Six drone arms are clamped between two hub plates; this one closes the hub from above. Datum: hub centre, x right, y to the tail, arms every 60 degrees from x.

- A cover fits over it. Inside, at this height, the cover measures 265.8 x 311.8 mm, with four angled sides 162.9 mm from the centre.
- Arms: M4 screws 96 and 120 mm out, 22 mm either side of the axis. Those on the clockwise side must aim the arm. A 7 mm screw head stands up through the plate on the axis, 108 mm out. On the angled arms, add 30 mm.
- Legs: M4 at ±14.5 mm round (±103.5, ±65).
- Posts: M3 at (±71, ±41) and (±128, ±92).
- With the plate fitted, a driver must reach screws below it at (±46.8, ±27), (±52, ±46) and (0, ±147).
- The distribution board below, 133.2 x 125.8 mm over its sockets, must come out through the plate; it may be tilted.
- Each arm pushes with 2.2 kN in the plate's plane.
- 500 a year.

The plate has to stay stiff at its rim, where arms and legs are screwed, yet be open where hands and drivers go in. It is laser-cut from 2 mm 6061 sheet and anodised.

- A central opening of 124 x 126 mm with 20 mm corners uncovers the eight inner screws. The distribution board comes out through it tilted, one side first. The opening stops about 7 mm short of the inner posts' holes.
- Scallops 80 mm wide at nose and tail come in to y = ±142, which frees the screws at ±147.
- A band 70 mm wide remains at the sides, and 79 mm at nose and tail.
- The outline stands 0.9 mm clear of the cover, so the cover drops on without rubbing.
- Each arm has two 4.1 mm holes that aim it and two 4.5 mm ones that let its clamp close. An 8 mm hole clears the standing screw head.
- Even if the two aiming M4 screws take the 2.2 kN alone, they press their holes with 138 MPa, well below the alloy's yield.

CAD program (CadQuery, mm):

```python
"""Upper plate."""

import math
import cadquery as cq

CLEAR = {3: 3.4, 4: 4.5, 5: 5.5, 6: 6.6}


def sin(angle):
    return math.sin(math.radians(angle))


def cos(angle):
    return math.cos(math.radians(angle))


def corners(x, y):
    return [(x, y), (-x, y), (-x, -y), (x, -y)]


ARM_Z = 550
ARMS = range(6)  # right, right rear, left rear, left, left front, right front
ARM_STEP = 60
CORNER_SHIFT = 30  # the hub is longer than wide, so front and rear arms start further out
HUB_HALF_WIDTH, HUB_HALF_LENGTH, HUB_CORNER_R = 137, 160, 25
PLATE = 2
HUB_GAP = 44  # between the plates
PLATE_OUT = HUB_GAP / 2 + PLATE
UPPER_INSET = 5
HUB_OPENING = (124, 126, 20)  # width, length, corner radius; the distribution board lifts out through it
PLATE_SCALLOP = (80, 36, 10)  # at nose and tail
DECK_POSTS = corners(71, 41)
CANOPY_POSTS = corners(128, 92)
SEAT_X = 88
SEAT_LENGTH = 40
SEAT_SCREW_Y = 22
SEAT_SCREWS = (8, 32)
SEAT_CLOSE_HOLE = 4.1  # the screws on the unslit side fit closely in both plates, and so aim the arm
SKID_X = 288
LEG_Y = 65
LEG_LEAN = 20
SLEEVE_FOAM_D = 38
SKID_Z = SLEEVE_FOAM_D / 2
LEG_REACH = (ARM_Z - PLATE_OUT - SKID_Z) / cos(LEG_LEAN)  # up to the lower plate
LEG_TOP_X = SKID_X - LEG_REACH * sin(LEG_LEAN)
LEG_SOCKET_SCREW = 14.5


def arm_frame(k):
    """Arm k as the hub sees it."""
    turn = cq.Location((0, 0, 0), (0, 0, 1), ARM_STEP * k)
    return turn * cq.Location((CORNER_SHIFT if k % 3 else 0, 0, 0))


def arm_point(k, x, y):
    return (arm_frame(k) * cq.Location((x, y, 0))).toTuple()[0][:2]


SEAT_HOLES, SEAT_CLOSE_HOLES = ([arm_point(k, SEAT_X + x, s * SEAT_SCREW_Y) for k in ARMS for x in SEAT_SCREWS] for s in (1, -1))
LIMIT_HOLES = [arm_point(k, SEAT_X + SEAT_LENGTH / 2, 0) for k in ARMS]
LEG_TOPS = corners(LEG_TOP_X, LEG_Y)
LEG_SOCKET_HOLES = [(x + u, y + v) for x, y in LEG_TOPS for u, v in corners(LEG_SOCKET_SCREW, LEG_SOCKET_SCREW)]


def hub_plate(inset):
    """The hub's eight sides: nose, tail, and one square to each arm."""
    wide, long, corner = HUB_HALF_WIDTH - inset, HUB_HALF_LENGTH - inset, HUB_HALF_WIDTH + CORNER_SHIFT - inset
    side_y, nose_x = (corner - wide * cos(ARM_STEP)) / sin(ARM_STEP), (corner - long * sin(ARM_STEP)) / cos(ARM_STEP)
    rear = [(wide, side_y), (nose_x, long), (-nose_x, long), (-wide, side_y)]
    return (
        cq.Workplane("XY")
        .polyline(rear + [(-x, -y) for x, y in rear])
        .close()
        .extrude(PLATE)
        .edges("|Z")
        .fillet(HUB_CORNER_R - inset)
    )


def rounded_block(width, length, radius):
    return cq.Workplane("XY").box(width, length, PLATE, centered=(True, True, False)).edges("|Z").fillet(radius)


scallop = rounded_block(*PLATE_SCALLOP)

plate = (
    hub_plate(UPPER_INSET)
    .cut(rounded_block(*HUB_OPENING))
    .cut(scallop.translate((0, HUB_HALF_LENGTH, 0)))
    .cut(scallop.translate((0, -HUB_HALF_LENGTH, 0)))
)

result = (
    plate.faces(">Z")
    .workplane(origin=(0, 0, 0))
    .pushPoints(SEAT_HOLES + LEG_SOCKET_HOLES)
    .hole(CLEAR[4])
    .pushPoints(SEAT_CLOSE_HOLES)
    .hole(SEAT_CLOSE_HOLE)
    .pushPoints(LIMIT_HOLES)
    .hole(8)
    .pushPoints(DECK_POSTS + CANOPY_POSTS)
    .hole(CLEAR[3])
)
```
